A 3.175 mm gas tube with 0.5 mm wall has to join a vacuum flange through this part, using a 5/16-20 UN nut and twin ferrules that need a 20° cone (to the axis), 5.5 mm at the mouth, and a tube stop 6.0 mm down. Heights count from the flange's sealing face: its socket is 7.94 mm across from the back at 7.3 mm down to a step at 2.0 mm, then 7.0 mm across to the vacuum side at 1.2 mm, where the surrounding wall is 2.0 mm thick; screw heads reach 12.3 mm, a 7/16 inch spanner needs 7 mm above them, and the mouth may stand at 40 mm at most. It must take 5 N m from the nut, 150 N sideways at the mouth and 300 °C, with 2 mm free for the nut beyond the thread; 500 a year.

Nut torque settles the material. The neck must lie under the 6.35 mm thread root, so it is 6.3 mm, and with a 2.3 mm passage it sees 5000 × 3.15 / 152 = 104 MPa of shear, 180 MPa equivalent. Annealed 316L yields near 170 MPa, so I turn the body from cold-drawn bar of 450 MPa or more.

The 7.9 mm stem bottoms on the step, and a 6.95 mm spigot ends flush on the vacuum side for welding. Its 3.0 mm bore leaves a 1.98 mm wall, matched to the flange's, and shortens the fine passage to 8 mm. Welded 2 mm deep, the stem bends at 150 × 31.1 × 3.95 / 187.2 = 98 MPa, under the 110 MPa at which weld-annealed steel yields at 300 °C.

The hexagon starts at 20.7 mm, 8.4 mm above the screw heads, and the mouth is at 34.3 mm. The neck has 2.2 mm straight for the nut. Thread, socket and cone are cut in one chucking to stay in line; the flats are milled.

The part in build123d (millimetres):

```python
"""Fitting body."""

from math import ceil, radians, tan
from build123d import *

RECESS_DEPTH = 1.2
EDGE_BREAK = 0.1
STEP_D, STEP_L = 7, 0.8  # the socket's step, on which the stem bottoms
HEIGHT, NOSE_L = 34.3, 9
STEM_D = 7.9  # slips into the flange's seat
SPIGOT_D = STEP_D - 0.05  # passes the step and ends flush with the weld lip
HEX_AF, HEX_H = 11.11, 4.6  # 7/16 inch spanner
HEX_FACE_D, HEX_CORNER_D, HEX_CHAMFER = 11, 12.7, 30
NECK_D, SHOULDER_R, LIP_L = 6.3, 0.5, 0.9
THREAD_D, PITCH, THREAD_ANGLE = 7.94, 1.27, 60  # 5/16-20 UN, takes the ferrule nut
CREST_D, PITCH_D, ROOT_D = 7.85, 7.03, 6.35  # class 2A: the nut's play comes off this thread
THREAD_L = 5.4
THREAD_START = 0.4  # from the mouth down to the groove's first crossing of +x
MOUTH_D = 5.5
CONE_ANGLE = 20  # seat of the front ferrule, to the axis
SOCKET_D, SOCKET_DEPTH = 3.25, 6  # bored for 1/8 inch tube
PASSAGE_D, STEM_BORE_D, STEM_BORE_DEPTH, DRILL_POINT = 2.3, 3, 19, 140


def rise(run, angle):
    return run * tan(radians(angle))


STEP_Z = RECESS_DEPTH + STEP_L
HEX_TOP = HEIGHT - NOSE_L
HEX_Z = HEX_TOP - HEX_H
HEX_DROP = rise((HEX_CORNER_D - HEX_FACE_D) / 2, HEX_CHAMFER)
THREAD_TOP = HEIGHT - LIP_L
THREAD_Z = THREAD_TOP - THREAD_L
THREAD_CHAMFER = (CREST_D - NECK_D) / 2
ROOT_FLAT = PITCH / 2 - rise(PITCH_D - ROOT_D, THREAD_ANGLE / 2)
STEM_BORE_TOP = RECESS_DEPTH + STEM_BORE_DEPTH
CONE_DEPTH = rise((MOUTH_D - SOCKET_D) / 2, 90 - CONE_ANGLE)


def half_section(*points):
    """The outline to revolve, from (diameter, z) points."""
    return [(d / 2, z) for d, z in points]


def corners(sketch, *points):
    """The sketch's vertices at these (diameter, z) points."""
    return [sketch.vertices().sort_by_distance(point)[0] for point in half_section(*points)]


def thread_turn():
    """One turn of the thread's groove, rising one pitch from z = 0."""
    half = ROOT_FLAT / 2 + rise((THREAD_D - ROOT_D) / 2, THREAD_ANGLE / 2)
    with BuildPart() as turn:
        with BuildLine():
            Helix(PITCH, PITCH, ROOT_D / 2)
        with BuildSketch(Plane.XZ):
            Polygon(half_section((ROOT_D, -ROOT_FLAT / 2), (THREAD_D, -half), (THREAD_D, half), (ROOT_D, ROOT_FLAT / 2)), align=None)
        sweep(is_frenet=True)
    return turn.part


groove = thread_turn()
point = rise((STEM_BORE_D - PASSAGE_D) / 2, 90 - DRILL_POINT / 2)
with BuildPart() as body:
    # Spigot, stem, chamfered collar, neck, thread blank and lip
    with BuildSketch(Plane.XZ) as outline:
        Polygon(half_section(
            (0, RECESS_DEPTH), (SPIGOT_D, RECESS_DEPTH), (SPIGOT_D, STEP_Z), (STEM_D, STEP_Z), (STEM_D, HEX_Z),
            (HEX_FACE_D, HEX_Z), (HEX_CORNER_D, HEX_Z + HEX_DROP), (HEX_CORNER_D, HEX_TOP - HEX_DROP), (HEX_FACE_D, HEX_TOP),
            (NECK_D, HEX_TOP), (NECK_D, THREAD_Z),
            (CREST_D, THREAD_Z + THREAD_CHAMFER), (CREST_D, THREAD_TOP - THREAD_CHAMFER),
            (NECK_D, THREAD_TOP), (NECK_D, HEIGHT - EDGE_BREAK), (NECK_D - 2 * EDGE_BREAK, HEIGHT), (0, HEIGHT)), align=None)
        fillet(corners(outline, (STEM_D, HEX_Z), (NECK_D, HEX_TOP)), SHOULDER_R)
        chamfer(corners(outline, (STEM_D, STEP_Z)), EDGE_BREAK)
    revolve()
    # Spanner flats
    with BuildSketch():
        RegularPolygon(HEX_AF / 2, 6, major_radius=False)
    extrude(amount=HEIGHT, mode=Mode.INTERSECT)
    # Stem bore, passage, tube socket and ferrule cone
    with BuildSketch(Plane.XZ):
        Polygon(half_section(
            (0, 0), (STEM_BORE_D, 0), (STEM_BORE_D, STEM_BORE_TOP), (PASSAGE_D, STEM_BORE_TOP + point),
            (PASSAGE_D, HEIGHT - SOCKET_DEPTH), (SOCKET_D, HEIGHT - SOCKET_DEPTH),
            (SOCKET_D, HEIGHT - CONE_DEPTH), (MOUTH_D, HEIGHT), (0, HEIGHT)), align=None)
    revolve(mode=Mode.SUBTRACT)
    # Right-hand thread, running out into lip and neck
    with Locations([(0, 0, HEIGHT - THREAD_START - k * PITCH) for k in range(1, ceil(THREAD_L / PITCH) + 2)]):
        add(groove, mode=Mode.SUBTRACT)

result = body.part
```
